Where the dirt passage of a robot vacuum meets its removable bin, the joint must hold 4,200 Pa of suction and close again each time the bin is pushed home. The passage opens in a fixed flat wall whose normal lies 35° from the horizontal; measured along that wall the passage is nominally 58 mm wide and 17.2 mm high with 3 mm corners. It ends in a rubber sleeve with 0.8 mm walls, flush with the wall in a hole of 60 × 19.7 mm. Counting the sleeve's end, at least 3.3 mm of flat surface surrounds the passage on both sides of the joint; the least is on the bin, above the passage. The bin slides in horizontally and stops with its face parallel to the wall, 1.4 mm away. Dust and hair pass through, and 200,000 joints are made a year.

The gap is fixed at 1.4 mm, the faces are flat and the bin should close with little push, so a soft foam frame suits better than a moulded lip. Closed-cell foam 2 mm thick is squeezed by 0.6 mm, or 30%, which takes up small errors in the gap.

The inside follows the passage, 58 × 17.2 mm with 3 mm corners, so no edge stands in the stream to catch hair. The frame is 3 mm wide all round, making it 64 × 23.2 mm, and stays within the 3.3 mm of flat surface, with 0.3 mm to spare at the bin's upper edge. Its outer corners have 6 mm radii, which keeps the width even there.

As the wall slopes, the bin presses on the foam as well as wiping along it, so I glue the frame to the fixed wall. The outer 1.8 to 2 mm of its width hold there; the rest covers the end of the sleeve and the joint round it. A flat shape like this is cut from sheet with a steel-rule die.

The part in FreeCAD (millimetres):

```python
"""Inlet seal."""

import FreeCAD as App
import Part
from FreeCAD import Vector

FOAM_T = 2
SPOUT_X = (-21, 37)


def tile(w, h, r):
    box = Part.makeBox(w, h, FOAM_T, Vector(-w / 2, -h / 2, 0))
    corners = [e for e in box.Edges if abs(e.CenterOfMass.z - FOAM_T / 2) < 0.01]
    return box.makeFillet(r, corners)


w, h = SPOUT_X[1] - SPOUT_X[0], 17.2
seal = tile(w + 6, h + 6, r=6).cut(tile(w, h, r=3))

result = seal
Part.show(result)
```
